This part joins ball nut to push rod in an electric cylinder and keeps both from turning. Datums: screw axis and front end. Greased, indoors, 1,000 a year.

From behind comes a nut with a 22 mm body 24 long and a 26 mm square flange, four M3 on a 20 mm square. In front, the rod's adapter has a 19 mm pilot 3 long, then M18 x 1 to 23.5 deep. Two rows of 3 mm balls run 17 mm below the axis and 14.75 aside, between tracks 30 apart. End caps, on M2 screws 4 mm aside, turn them back 6 mm inboard. Each cap has two pegs for 1.6 mm holes, 6.4 aside and 2.5 above the rows; each of the two turn guides behind it has two pegs for 1.2 mm holes, 11.75 aside and 1.9 above and below the rows. All pegs are 2 long. The bed's floor is 22 below.

From 12 above the axis the cover comes within 13.7, and may bow 1.1. At 27 behind the front, grease enters at the left, and M3 screws 8.75 aside hold a magnet block on top. Loads: 1,000 N along, 710 N up or down.

The raceways must be hard, while the small threads should stay tough. So 16MnCr5 is milled from bar, case-hardened along the raceways only, and ground in raceways, pilot and nut seat from one datum.

A foot 29 mm wide carries gothic-arch raceways and stands 0.5 mm off the tracks. The body above is 26 mm wide, as wide as the nut's flange, and leaves 2 mm of wall beside the 22 mm seat. Its top edges are bevelled by 1.8 mm, which keeps 1.5 mm sideways to the cover, more than the 1.1 mm of bow.

The length is 60 mm. Nut seat and adapter thread enter from opposite ends and leave room between them for a grease gallery. Two drillings from the top cut this gallery and run down to the 3.3 mm ball return passages, so one nipple feeds the screw and both rows. The raceways ease open over the last 3 mm at each end.

CAD program (CadQuery, mm):

```python
"""Carriage. y = 0 is its front end, and y runs to the rear; the screw axis lies at x = 0, z = 27. Seen from the front, x runs to the right."""

import math
import cadquery as cq

AXIS_Z = 27
LEAD_IN = 0.5  # chamfer on seats and spigots
PITCH = {2: 0.4, 2.5: 0.45, 3: 0.5, 4: 0.7}
BALL_D = 3
ROW_X, ROW_Z = 14.75, 10
ARCH_R, CONTACT = 0.52 * BALL_D, 50  # gothic arch: the radius of its flanks, and where the ball touches them, in degrees from its root
ARCH_X, ARCH_Z = [(ARCH_R - BALL_D / 2) * f(math.radians(CONTACT)) for f in (math.cos, math.sin)]  # from the ball's centre to a flank's
RACE_RELIEF_W = 1.5
SKATE_RELIEF = 2
SKATE_ENTRY = (0.3, 3)
TURN_R = 3
TURN_X, RETURN_X = ROW_X - TURN_R, ROW_X - 2 * TURN_R
RETURN_D = 3.3
CAP_SCREW_X = 4
PEG_D, PEG_L, PEGS = 1.6, 2, [(-6.4, 2.5), (6.4, 2.5)]  # they line the turns up with the return passages
GUIDE_PEG_D, GUIDE_PEG_UP = 1.2, 1.9
GUIDE_PEGS = [(side * TURN_X, s * GUIDE_PEG_UP) for side in (-1, 1) for s in (-1, 1)]
FINE = 1  # pitch of the adapter's thread
NOSE_D = 18
PILOT_D, PILOT_L = 19, 3
CARRIAGE_L, CARRIAGE_W, CARRIAGE_TOP = 60, 26, 40
CARRIAGE_BEVEL = 1.8  # on both top edges, to pass the backs of the sensor slots: the cover is held at its ends only, and may bow between them
SKATE_W, SKATE_Z0, SKATE_TOP = 29, 6, 15
CHAMBER_D = 13
GREASE_Y = 27
ADAPTER_THREAD, GALLERY_END = 25, 30  # the thread's core runs on behind the adapter as the grease gallery
NIPPLE_THREAD = 5.5
HOLDER_THREAD = 5.5
NUT_THREAD, CAP_THREAD = (8, 10), (5, 6.5)  # tapped, drilled
NUT_D = 22
NUT_BODY_L = 24
NUT_SCREW_PITCH = 20


def facing_front(y=0):
    """A plane across the body that looks toward the rod end; its coordinates are x and height."""
    return cq.Workplane(cq.Plane(origin=(0, y, 0), xDir=(1, 0, 0), normal=(0, -1, 0)))


def facing_rear(y=0):
    """A plane across the body that looks toward the motor; its coordinates are -x and height."""
    return cq.Workplane(cq.Plane(origin=(0, y, 0), xDir=(-1, 0, 0), normal=(0, 1, 0)))


def facing_side(side, x, y, z):
    """A plane on a side face: +1 is the right side seen from the front, -1 the left one."""
    return cq.Workplane(cq.Plane(origin=(side * x, y, z), xDir=(0, side, 0), normal=(side, 0, 0)))


def both_sides(half):
    """A whole outline from its right half, listed from the bottom up."""
    return half + [(-x, *rest) for x, *rest in reversed(half)]


def tapped_hole(body, points, d, tapped, drilled):
    return body.pushPoints(points).hole(d, tapped).pushPoints(points).hole(d - PITCH[d], drilled)


def cone_down(body, points, r_bottom, r_top, depth):
    """A conical cut, down from the points on the current workplane."""
    cone = cq.Solid.makeCone(r_top, r_bottom, depth, cq.Vector(0, 0, 0), cq.Vector(0, 0, -1))
    return body.pushPoints(points).cutEach(lambda loc: cone.moved(loc), True)


def seat(body, points, d, depth, lead_in=LEAD_IN):
    """A bore with a chamfered mouth, down from the points on the current workplane."""
    body = body.pushPoints(points).hole(d, depth)
    return cone_down(body, points, d / 2, d / 2 + lead_in, lead_in)


NUT_SCREWS = [(sx * NUT_SCREW_PITCH / 2, AXIS_Z + sz * NUT_SCREW_PITCH / 2) for sx, sz in ((1, 1), (-1, 1), (-1, -1), (1, -1))]


def raceway(x, z, root, relief):
    """The gothic arch and its relief about a ball's centre, along the carriage; root is the way along x that they point."""
    mid = -root * ARCH_X
    reach = math.sqrt(ARCH_R**2 - ARCH_Z**2)
    rise = ARCH_R - ARCH_Z
    return (
        facing_front()
        .center(x, z)
        .moveTo(mid - reach, 0)
        .threePointArc((mid, rise), (mid + reach, 0))
        .threePointArc((mid, -rise), (mid - reach, 0))
        .close()
        .extrude(-CARRIAGE_L)
        .moveTo(root * relief / 2, 0)
        .rect(relief, RACE_RELIEF_W)
        .extrude(-CARRIAGE_L)
    )


def raceway_entry(body, points, opening, length):
    """Eases a raceway's end, down from the points on the current workplane; the cone runs on into the ball's room."""
    return cone_down(body, points, BALL_D / 2 - opening / 2, BALL_D / 2 + opening, 1.5 * length)


half = [(SKATE_W / 2, SKATE_Z0), (SKATE_W / 2, SKATE_TOP), (CARRIAGE_W / 2, SKATE_TOP), (CARRIAGE_W / 2, CARRIAGE_TOP)]
carriage = (
    facing_front()
    .polyline(both_sides(half))
    .close()
    .extrude(-CARRIAGE_L)
    .edges(">Z and |Y")
    .chamfer(CARRIAGE_BEVEL)
)
for side in (-1, 1):
    carriage = carriage.cut(raceway(side * ROW_X, ROW_Z, -side, SKATE_RELIEF))

axis = [(0, AXIS_Z)]
carriage = (
    carriage.copyWorkplane(facing_front())
    .pushPoints([(-RETURN_X, ROW_Z), (RETURN_X, ROW_Z)])
    .hole(RETURN_D)
    .pushPoints(axis)
    .hole(CHAMBER_D)
    .pushPoints(axis)
    .hole(NOSE_D, ADAPTER_THREAD)
    .pushPoints(axis)
    .hole(NOSE_D - FINE, GALLERY_END)
)
carriage = seat(carriage, axis, PILOT_D, PILOT_L + LEAD_IN)

carriage = seat(carriage.copyWorkplane(facing_rear(CARRIAGE_L)), axis, NUT_D, NUT_BODY_L + 1)
carriage = tapped_hole(carriage, NUT_SCREWS, 3, *NUT_THREAD)

for end in (facing_front(), facing_rear(CARRIAGE_L)):
    carriage = carriage.copyWorkplane(end)
    carriage = raceway_entry(carriage, [(-ROW_X, ROW_Z), (ROW_X, ROW_Z)], *SKATE_ENTRY)
    carriage = tapped_hole(carriage, [(-CAP_SCREW_X, ROW_Z), (CAP_SCREW_X, ROW_Z)], 2, *CAP_THREAD)
    carriage = (
        carriage.pushPoints([(x, ROW_Z + up) for x, up in PEGS])
        .hole(PEG_D, PEG_L + 1)
        .pushPoints([(x, ROW_Z + up) for x, up in GUIDE_PEGS])
        .hole(GUIDE_PEG_D, PEG_L + 1)
    )

# grease fills the gallery behind the adapter, and runs on to the nut and down into both return passages; the holder's screws shut the drillings
carriage = (
    carriage.copyWorkplane(facing_side(-1, CARRIAGE_W / 2, GREASE_Y, AXIS_Z))
    .pushPoints([(0, 0)])
    .hole(3, NIPPLE_THREAD)
    .copyWorkplane(cq.Workplane("XY", origin=(0, GREASE_Y, CARRIAGE_TOP)))
)
carriage = tapped_hole(carriage, [(s * RETURN_X, 0) for s in (-1, 1)], 3, HOLDER_THREAD, CARRIAGE_TOP - ROW_Z - 1)

result = carriage
```
